- Front wall of an oven's steel housing. It carries the door's hinges and latch keeper, and the control panel.
- Datum: the housing's left side (x) and underside (z), seen from the front.
- It fits inside a hood of 1.21 mm sheet: 707.6 between the sides, roof underside at z 524.8. The floor has a 15 high upstand behind the front's lower edge, from x 157 rightward.
- Chamber rim, 451 × 381 with corner radius 33, centred at x 432, z 263. A silicone gasket fills 1 mm all round it.
- Hinge bolts M6 at x 675 and 697, z 41.5 and 485.5.
- Keeper screw M12 at x 177, z 258.
- Panel standoffs, pressed into 7.1 holes, at x 14.5 and 137.5, z 15 and 515.
- Instruments reach back within x 27 to 125, z 44 to 419.
- Loads: a 16 kg door on two pivots 500 apart, its centre 254 from them; 85 N at the keeper. Backing plates are welded behind both.
- Yearly need: 600.

Vacuum doesn't load this wall, so 1.21 mm DC01 is enough with plates behind hinges and keeper. The open door's weight pulls at the upper hinge with only 16 × 9.81 × 254 ÷ 500 = 80 N.

It is laser cut in one setting, which holds rim, hinges and keeper true to each other. Flanges of 18 fold back at left, right and top for spot welding to the hood. The lower edge stays flat, because the floor's upstand meets it there.

The chamber opening is 453 × 383 with corners of 34, which leaves the gasket its 1 mm. The instrument window is 106 × 410, at least 4 mm clear of what passes through. Between the two openings 76 mm of sheet remains for the keeper. Hinge holes are 6.6 and the keeper's is 13. The front is powder coated after welding.

The model, in build123d:

```python
"""Oven front. The origin is the middle of the sheet's outer face, at the brief's x 355 and z 262.4; y runs up, and the flanges fold toward -z.
Heights among the sizes below count from the ground, 684 under the housing's underside."""

from build123d import *

T_CASE = 1.21
CORNER_GAP, PUNCH_ROOM = 0.25, 70
CLEAR = {3: 3.4, 4: 4.5, 5: 5.5, 6: 6.6, 8: 9, 12: 13}
STANDOFF_HOLE = 7.1
WIDTH = 710
HEIGHT = 1110
CASTOR_HEIGHT = 100
CABINET_HEIGHT = 584
MIDDLE = WIDTH / 2
DECK = CASTOR_HEIGHT + CABINET_HEIGHT
TOP = CASTOR_HEIGHT + HEIGHT
OVEN_HEIGHT = TOP - DECK
DOOR_WIDTH = 556
DOOR_HEIGHT = 500
AXIS_X, AXIS_Z = WIDTH - DOOR_WIDTH / 2, (DECK + TOP) / 2
FRONT_FLANGE = 18
CHAMBER_WIDTH = 415
CHAMBER_HEIGHT = 345
CHAMBER_RADIUS = 15
RIM_WIDTH = 18
MOUTH_MARGIN = RIM_WIDTH + 1
PIVOT_X = 686
BUSH_FLANGE = 1.5
HINGE_BOLT_X = 11
HINGE_BOLT_Z = 30
HINGE_Z, END_FLOAT = DOOR_HEIGHT / 2 + BUSH_FLANGE, 1  # the door stands on the lower bracket and clears the upper one
HANDLE_X = 177
HANDLE_Z = 968
CAM_RADIUS = 26
PANEL_X = 76
PANEL_Z = 949
PANEL_SCREW_X, PANEL_SCREW_Z = 61.5, 250
BAY_WINDOW, BAY_WINDOW_Z = (106, 410, 6), 920  # in the oven's front, behind the panel
CUT = Mode.SUBTRACT


def corners(x, y):
    return [(-x, -y), (x, -y), (-x, y), (x, y)]


def block(x0, x1, y0, y1, z0, z1, mode=Mode.ADD):
    with Locations(((x0 + x1) / 2, (y0 + y1) / 2, (z0 + z1) / 2)):
        Box(abs(x1 - x0), abs(y1 - y0), abs(z1 - z0), mode=mode)


def boss(diameter, start, end, at=((0, 0),), plane=Plane.XY, mode=Mode.ADD):
    with BuildSketch(plane.offset(start)) as outline:
        with Locations(*at):
            Circle(diameter / 2)
    extrude(outline.sketch, end - start, dir=plane.z_dir, mode=mode)


def holes(diameter, start, end, at=((0, 0),), plane=Plane.XY):
    boss(diameter, start, end, at, plane, CUT)


def slab(width, height, radius, start, end, at=((0, 0),), plane=Plane.XY, mode=Mode.ADD):
    with BuildSketch(plane.offset(start)) as outline:
        with Locations(*at):
            RectangleRounded(width, height, radius) if radius else Rectangle(width, height)
    extrude(outline.sketch, end - start, dir=plane.z_dir, mode=mode)


def prism(points, start, end, plane=Plane.XY, mode=Mode.ADD, radius=0):
    with BuildSketch(plane.offset(start)) as outline:
        Polygon(*points, align=None)
        if radius:
            fillet(outline.vertices(), radius)
    extrude(outline.sketch, end - start, dir=plane.z_dir, mode=mode)


def flange(start, end, out, up, height, t, radius=None, ears=(0, 0), mitres=(False, False)):
    """A square fold. start and end lie on its outside corner; the sheet arrives along out and leaves along up.
    ears lengthen the flat past the bend to close a corner; mitres cut it back at 45 degrees."""
    start, end, out, up = Vector(start), Vector(end), Vector(out), Vector(up)
    outer, along, length = (radius or t) + t, (end - start).normalized(), (end - start).length
    with BuildSketch(Plane(start + (up - out) * outer, out, up.cross(out))) as bend:
        Circle(outer)
        Circle(outer - t, mode=CUT)
        Rectangle(2 * outer, 2 * outer, align=Align.MIN, mode=Mode.INTERSECT)
    extrude(bend.sketch, length, dir=along)
    flat, face = height - outer, Plane(start + up * outer, along, along.cross(up))
    outline = [(-ears[0], 0), (length + ears[1], 0), (length + ears[1] - flat * mitres[1], flat), (flat * mitres[0] - ears[0], flat)]
    prism(outline, 0, -t * face.z_dir.dot(out), face)


def pan(width, height, t, folds, way=-1, radius=None, closed=False, lips=(0, 0, 0, 0), trims=((0, 0),) * 4):
    """A sheet with its outer face on z = 0, folded toward way at its left, right, lower and upper edge.
    lips are returns on the folds, the left and right one short to let the punch in; trims shorten a fold at its two ends."""
    outer = (radius or t) + t
    x0, x1, y0, y1 = (side * (size / 2 - outer * bool(fold)) for side, size, fold in zip((-1, 1, -1, 1), (width, width, height, height), folds))
    block(x0, x1, y0, y1, 0, way * t)
    sides = [(Vector(x, y0), Vector(x, y1), Vector(x, 0).normalized()) for x in (-width / 2, width / 2)]
    sides += [(Vector(x0, y), Vector(x1, y), Vector(0, y).normalized()) for y in (-height / 2, height / 2)]
    up = Vector(0, 0, way)
    for k, ((start, end, out), fold, lip, trim) in enumerate(zip(sides, folds, lips, trims)):
        along = (end - start).normalized()
        ear = closed * (outer if k < 2 else outer - t - CORNER_GAP)
        if fold:
            flange(start + along * trim[0], end - along * trim[1], out, up, fold - outer * bool(lip), t, radius, (ear, ear))
        if lip:
            short = PUNCH_ROOM * (k < 2)
            flange(start + up * fold + along * short, end + up * fold - along * short, up, -out, lip, t, radius)
            for side in (-1, 1) if short else ():  # beside a short lip the fold runs straight on to its full height
                block(start.X, start.X - out.X * t, side * (y1 + ear), side * (y1 - short + t), way * (fold - outer), way * fold)


def hinge_bolts():
    """x and z of the four bolts, from the pivot at the chamber's axis."""
    return [(x, z + END_FLOAT * (z > 0)) for x, z in corners(HINGE_BOLT_X, HINGE_Z - HINGE_BOLT_Z)]


t = T_CASE
face = Plane.XY.shift_origin((-MIDDLE, t / 2 - AXIS_Z, 0))  # holes are placed by x from the housing's left side and height above the ground
with BuildPart() as front:
    pan(WIDTH - 2 * t, OVEN_HEIGHT - t, t, (FRONT_FLANGE, FRONT_FLANGE, 0, FRONT_FLANGE))
    slab(CHAMBER_WIDTH + 2 * MOUTH_MARGIN, CHAMBER_HEIGHT + 2 * MOUTH_MARGIN, CHAMBER_RADIUS + MOUTH_MARGIN, -t, 0, [(AXIS_X, AXIS_Z)], face, CUT)
    slab(*BAY_WINDOW, -t, 0, [(PANEL_X, BAY_WINDOW_Z)], face, CUT)
    holes(STANDOFF_HOLE, -t, 0, [(PANEL_X + x, PANEL_Z + z) for x, z in corners(PANEL_SCREW_X, PANEL_SCREW_Z)], face)
    holes(CLEAR[6], -t, 0, [(PIVOT_X + x, AXIS_Z + z) for x, z in hinge_bolts()], face)
    holes(CLEAR[12], -t, 0, [(HANDLE_X, HANDLE_Z - CAM_RADIUS)], face)

result = front.part
```
